Design the bottom of a vacuum funnel. It collects filtrate under the perforated plate and leads it to an outlet tube.

Datum is the lower edge of the funnel's wall, which has a 350 mm bore and is 2 mm thick. Your part closes that edge all round, with no crevice inside. On the axis it opens into a tube of 44 mm bore, which will be cut to suit your depth. Three hand nuts stand below, between 36 and 52 mm off the axis, with their tops 65 mm under the datum; stay clear of them.

Inside there can be full vacuum, 0.098 MPa, with atmosphere outside. Once the plate is in, nobody can reach the inside, so it must drain and rinse clean by itself. Water and ethanol, 5 to 80 °C, 500 a year.

Since the inside can only be rinsed, it gets one plain slope and no sharp corners. I spin it from a round blank of 2 mm 304, which needs only a former and no press tool.

The cone climbs 55 mm between radii of 26 and 175 mm, a fall of 20° to the outlet. Under full vacuum the ring compression at the rim is 0.098 × 175 / (2 × sin 20°) = 25 MPa.

At the top the sheet turns upright, from a corner 3 mm below the edge, so it meets the 2 mm wall edge to edge for a butt weld. At the bottom a narrow flat surrounds the 44 mm hole, where the outlet tube can be welded on square. Both bends have an inside radius of 4 mm, two sheet thicknesses. The inside is 58 mm deep, which leaves at least 8 mm over the hand nuts.

CAD program (CadQuery, mm):

```python
"""Funnel cone.

z = 0 is the inner face of the flat round the outlet, and z points up.
The brief's datum, the lower edge of the wall, is at z = CONE_H.
"""

import math

import cadquery as cq

FUNNEL_R = 175
SHEET = 2
CONE_H, CONE_LAND, CONE_LIP, CONE_BEND = 58, 26, 3, 4
STEM_D = 48
STEM_WALL = 2

OUTLET_R = STEM_D / 2 - STEM_WALL
SLOPE = math.atan2(CONE_H - CONE_LIP, FUNNEL_R - CONE_LAND)
LIP_TURN = math.pi / 2 - SLOPE

# Centres of the bends at the land and at the lip
LAND_BEND = (CONE_LAND - CONE_BEND * math.tan(SLOPE / 2), CONE_BEND)
LIP_BEND = (
    FUNNEL_R - CONE_BEND,
    CONE_H - CONE_LIP + CONE_BEND * math.tan(LIP_TURN / 2),
)


def bend(centre, radius, start, end):
    """Start, middle and end of a bend, with angles measured from straight down."""
    return [
        (centre[0] + radius * math.sin(a), centre[1] - radius * math.cos(a))
        for a in (start, (start + end) / 2, end)
    ]


land_in = bend(LAND_BEND, CONE_BEND, 0, SLOPE)
lip_in = bend(LIP_BEND, CONE_BEND, SLOPE, math.pi / 2)
land_out = bend(LAND_BEND, CONE_BEND + SHEET, 0, SLOPE)
lip_out = bend(LIP_BEND, CONE_BEND + SHEET, SLOPE, math.pi / 2)

result = (
    cq.Workplane("XZ")
    # From the outlet up to the lip that is butt welded to the wall.
    .moveTo(OUTLET_R, 0)
    .lineTo(*land_in[0])
    .threePointArc(land_in[1], land_in[2])
    .lineTo(*lip_in[0])
    .threePointArc(lip_in[1], lip_in[2])
    .lineTo(FUNNEL_R, CONE_H)
    # Back down the outside of the sheet
    .lineTo(FUNNEL_R + SHEET, CONE_H)
    .lineTo(*lip_out[2])
    .threePointArc(lip_out[1], lip_out[0])
    .lineTo(*land_out[2])
    .threePointArc(land_out[1], land_out[0])
    .lineTo(OUTLET_R, -SHEET)
    .close()
    .revolve(360, (0, 0), (0, 1))
)
```
